Each driven wheel of an indoor luggage robot sits on a swinging arm. This part hangs the arm's pivot under the chassis floor.

- The pivot axis is level, 83 mm below the underside of a 4 mm steel floor plate and 45 mm above the ground. Stay at least 25 mm above the ground.
- The arm's bearing is 92 mm long over its bush flanges and needs 0.5 mm of play at each end.
- The pin is a shoulder screw: 12 mm shoulder, 100 mm long, M10 thread with a lock nut.
- An M4 stud pokes 6 mm out of the floor plate's underside, straight above the pin and 9 mm outboard of the bearing's middle.
- Loads at the pin: 480 N down, 150 N fore and aft, and 175 N along its axis when the tyre scrubs. The scrub acts 150 mm behind the pin, so it also twists the bearing by 26 N m about the vertical.
- The arm swings about 6 degrees each way.
- 60 a year, for dry indoor use with some floor water.

The pin needs support at both ends, in line, 83 mm below the plate. One strip of 5 mm S355MC, 50 mm wide, laser cut and folded into a U, gives both legs without a joint. The inside radius of 7.5 mm needs this cold-forming grade: plain S355 wants 8 mm across the grain and 10 mm along it. Its flat top is welded to the floor plate.

The legs stand 93 mm apart inside: 92 for the bearing and twice 0.5 of play. A folded U won't hold that width closely, so the pin is clamped to one leg only. That leg has a 10 mm hole, and the shoulder's end bears on its inner face. The other leg has a 12 mm hole in which the shoulder floats. The width still sets the play, and a fold that is 1 degree off moves its leg 1.4 mm at the pin. So after folding the legs are trued to between 93 and 93.5 mm inside at the pin, and then both holes are reamed in line.

The side load bends one leg: 175 N x 78 mm over a section of 50 x 5² / 6 = 208 mm³ is 66 MPa. The twist adds about 10 MPa across the legs' width, and S355 carries both easily. The legs end 16 mm below the pin, with rounded corners, 29 mm above the ground. An 8 mm hole in the top clears the stud.

CAD program (FreeCAD, mm):

```python
"""Pivot fork. The pin's axis is x. Its shoulder is clamped to the leg at -x and floats in the other, so the nut can't draw the legs together."""

import FreeCAD as App
import Part
from FreeCAD import Vector

FLOOR_Z = 128
PIVOT_Y = 150
PIVOT_Z = 45
SLEEVE_L = 90
PIN_D = 12
PIN_THREAD = 10
FORK_X, FORK_T, FORK_W, FORK_BELOW, END_PLAY = 170, 5, 50, 16, 0.5
FORK_INNER = SLEEVE_L + 2 * (1 + END_PLAY)
PLATE_Y = 174
MOUNT_PITCH = (358, 48)


def rounded_block(x, top, radius):
    """Block from the legs' ends up to top, x to each side, with this radius along its two upper edges."""
    block = Part.makeBox(2 * x, FORK_W, top + FORK_BELOW, Vector(-x, -FORK_W / 2, -FORK_BELOW))
    edges = [e for e in block.Edges
             if abs(e.CenterOfMass.z - top) < 0.01 and abs(abs(e.CenterOfMass.x) - x) < 0.01]
    return block.makeFillet(radius, edges)


x, top = FORK_INNER / 2 + FORK_T, FLOOR_Z - PIVOT_Z
fork = rounded_block(x, top, 2.5 * FORK_T).cut(rounded_block(x - FORK_T, top - FORK_T, 1.5 * FORK_T))

# round the legs' ends
ends = [e for e in fork.Edges
        if abs(e.CenterOfMass.z + FORK_BELOW) < 0.01 and abs(abs(e.CenterOfMass.y) - FORK_W / 2) < 0.01]
fork = fork.makeFillet(FORK_BELOW, ends)

for s, d in ((1, PIN_D), (-1, PIN_THREAD)):
    fork = fork.cut(Part.makeCylinder(d / 2, x, Vector(0, 0, 0), Vector(s, 0, 0)))

# room for a tray mount's stud
stud = Vector(MOUNT_PITCH[0] / 2 - FORK_X, PLATE_Y - MOUNT_PITCH[1] / 2 - PIVOT_Y, top - FORK_T)
fork = fork.cut(Part.makeCylinder(4, FORK_T, stud))

result = fork
Part.show(result)
```
